This is the lower of two plates, 25 mm apart, that hold a small tricopter's folding front arms and fixed tail. Positions are from the frame's centre, x right, y aft.

- Arm pivots: M2.5 screws at (±64.95, −37.5). A hard landing pulls each with 250 N in the plate's plane.
- Each arm carries a sprung 3.9 mm post, 15 mm from its pivot, drawn 4.5 mm outward to release. The plate locks it without play at 60°, 30° and 0° ahead of the cross axis and at 90° aft, and guides it between. Side load 85 N.
- Tail: M3 screws at (±14.5, 82).
- A 50 mm wide tray lies on top. Its M2.5 screws at (±19, −51) and (0, −7.5) need lasting threads here.
- A 34 mm wide battery hangs below on 16 mm straps at y = −35, round the tray, and y = 21.
- A 16 × 8 mm plug must pass through, right and aft.
- 500 a year, used outdoors.

The plate has to be light, yet stiff in its own plane round two pivots. I rout it from 2 mm phenolic laminate; the many openings then need no press tool. If a pivot screw slips, it bears with 250/(2.5 × 2) = 50 MPa.

A lobe of 30 mm radius surrounds each pivot. The post travels in a 4.4 mm arc slot of 19.5 mm radius, which leaves 8.3 mm of lobe outside it. Four notches run inward from the slot. Their flanks taper 5° a side, so the spring wedges the post, and each notch is 0.6 mm deeper than the seated post needs, for scatter and wear.

Hollow arcs join the lobes, with a 9.5 mm rim inside them. The wide front window lets the strap pass round the tray. The rear windows leave a 24 mm spine for the second strap, and the larger one on the right passes the plug. The tray's three holes are 4.2 mm, for press nuts.

CAD program (CadQuery, mm):

```python
"""Bottom plate."""

import cadquery as cq
from math import cos, radians, sin, sqrt

ARM_ANGLE = 30  # front booms, ahead of the cross axis
SHEET = 2
M3_CLEAR = 3.2
M25_CLEAR = 2.7
LOBE_AT, LOBE_R = 75, 30
FRONT_WAIST_R, SIDE_WAIST_R = 140, 105
PIVOT = (LOBE_AT * cos(radians(ARM_ANGLE)), -LOBE_AT * sin(radians(ARM_ANGLE)))
RIM, PIVOT_LAND, WINDOW_R = 9.5, 21, 1.2
BOTTOM_WINDOWS = [(12, 47, -2, 42), (12, 40, 50, 70)]
BOTTOM_BAY_X, BOTTOM_BAY_Y = 50, -14  # the wide front window: its sides and its rear edge
LOCK_AT, LOCK_TRAVEL = 15, 4.5
LOCK_NOTCHES = (-60, -30, 0, 90)  # from the cross axis, aft positive: forward, Y, T, folded
TRACK_W = 4.4
POST_D = 3.9
NOTCH_TAPER, NOTCH_SPARE = 5, 0.6  # degrees a side; depth to spare under the seated post, for scatter and wear
TAIL_SCREW_X, TAIL_SCREW_Y = 14.5, 82
TRAY_SCREW_X = 19
TRAY_SCREW_Y = -51
TRAY_REAR_SCREW_Y = -7.5  # in the bar behind the front window, away from the live parts of the power board above
PRESS_NUT_HOLE = 4.2
SIDES = (1, -1)


def polar(r, angle, about=(0, 0)):
    return (about[0] + r * cos(radians(angle)), about[1] + r * sin(radians(angle)))


def mirrored(points):
    return [(side * x, y) for x, y in points for side in SIDES]


TRAY_SCREWS = [*mirrored([(TRAY_SCREW_X, TRAY_SCREW_Y)]), (0, TRAY_REAR_SCREW_Y)]
TAIL_SCREWS = mirrored([(TAIL_SCREW_X, TAIL_SCREW_Y)])
LOCK_IN, LOCK_OUT = LOCK_AT - NOTCH_SPARE, LOCK_AT + LOCK_TRAVEL


def waist_centre(a, b, radius):
    """Of the hollow arc that touches the lobes at a and b."""
    middle = (a + b) * 0.5
    return middle + middle.normalized() * sqrt((radius + LOBE_R) ** 2 - (a - middle).Length ** 2)


def lobed_outline(inset=0):
    """Three round lobes joined by tangent hollow arcs."""
    lobes = [cq.Vector(*PIVOT), cq.Vector(0, LOBE_AT), cq.Vector(-PIVOT[0], PIVOT[1])]
    waists = []
    for a, b, radius in zip(lobes, lobes[1:] + lobes[:1], (SIDE_WAIST_R, SIDE_WAIST_R, FRONT_WAIST_R)):
        centre = waist_centre(a, b, radius)
        waists.append([centre + (p - centre).normalized() * (radius + inset) for p in (a, (a + b) * 0.5, b)])
    start = waists[-1][2]
    outline = cq.Workplane("XY").moveTo(start.x, start.y)
    for lobe, (waist_start, waist_middle, waist_end) in zip(lobes, waists):
        outline = outline.threePointArc(lobe + lobe.normalized() * (LOBE_R - inset), waist_start)
        outline = outline.threePointArc(waist_middle, waist_end)
    return outline.close().extrude(SHEET)


def plate_window(x0, x1, y0, y1):
    """A window that keeps clear of the rim and the pivot lands."""
    lands = cq.Workplane("XY").pushPoints(mirrored([PIVOT])).circle(PIVOT_LAND).extrude(SHEET)
    return (
        cq.Workplane("XY")
        .moveTo(x0, y0)
        .rect(x1 - x0, y1 - y0, centered=False)
        .extrude(SHEET)
        .intersect(lobed_outline(RIM))
        .cut(lands)
        .faces(">Z")
        .wires()
        .toPending()
        .offset2D(-WINDOW_R)
        .offset2D(WINDOW_R)
        .extrude(-SHEET, combine=False)
    )


def lock_notch():
    """Along x from the pivot: its flanks taper, so that the spring wedges the post tight between them."""
    near_x, far_x = LOCK_IN, LOCK_OUT - 0.3
    near_r, far_r = [POST_D / 2 + (x - LOCK_AT) * sin(radians(NOTCH_TAPER)) for x in (near_x, far_x)]
    near_left, near_right = [polar(near_r, side * (90 + NOTCH_TAPER), (near_x, 0)) for side in SIDES]
    far_left, far_right = [polar(far_r, side * (90 + NOTCH_TAPER), (far_x, 0)) for side in SIDES]
    return (
        cq.Workplane("XY")
        .moveTo(*near_right)
        .lineTo(*far_right)
        .threePointArc((far_x + far_r, 0), far_left)
        .lineTo(*near_left)
        .threePointArc((near_x - near_r, 0), near_right)
        .close()
        .extrude(SHEET)
    )


def lock_track():
    """The lock post's arc round the right pivot, with a notch at each position."""
    first, last = LOCK_NOTCHES[0], LOCK_NOTCHES[-1]
    middle = (first + last) / 2
    inner, outer = LOCK_OUT - TRACK_W / 2, LOCK_OUT + TRACK_W / 2
    track = (
        cq.Workplane("XY")
        .moveTo(*polar(outer, first, PIVOT))
        .threePointArc(polar(outer, middle, PIVOT), polar(outer, last, PIVOT))
        .threePointArc(polar(TRACK_W / 2, last + 90, polar(LOCK_OUT, last, PIVOT)), polar(inner, last, PIVOT))
        .threePointArc(polar(inner, middle, PIVOT), polar(inner, first, PIVOT))
        .threePointArc(polar(TRACK_W / 2, first - 90, polar(LOCK_OUT, first, PIVOT)), polar(outer, first, PIVOT))
        .close()
        .extrude(SHEET)
    )
    notch = lock_notch()
    for angle in LOCK_NOTCHES:
        track = track.union(notch.rotate((0, 0, 0), (0, 0, 1), angle).translate((*PIVOT, 0)))
    return track


holes = {M25_CLEAR: mirrored([PIVOT]), M3_CLEAR: TAIL_SCREWS, PRESS_NUT_HOLE: TRAY_SCREWS}

plate = lobed_outline().cut(plate_window(-BOTTOM_BAY_X, BOTTOM_BAY_X, -LOBE_AT, BOTTOM_BAY_Y))
for opening in (lock_track(), *(plate_window(*bounds) for bounds in BOTTOM_WINDOWS)):
    plate = plate.cut(opening).cut(opening.mirror("YZ"))
for d, points in holes.items():
    plate = plate.cut(cq.Workplane("XY").pushPoints(points).circle(d / 2).extrude(SHEET))

result = plate
```
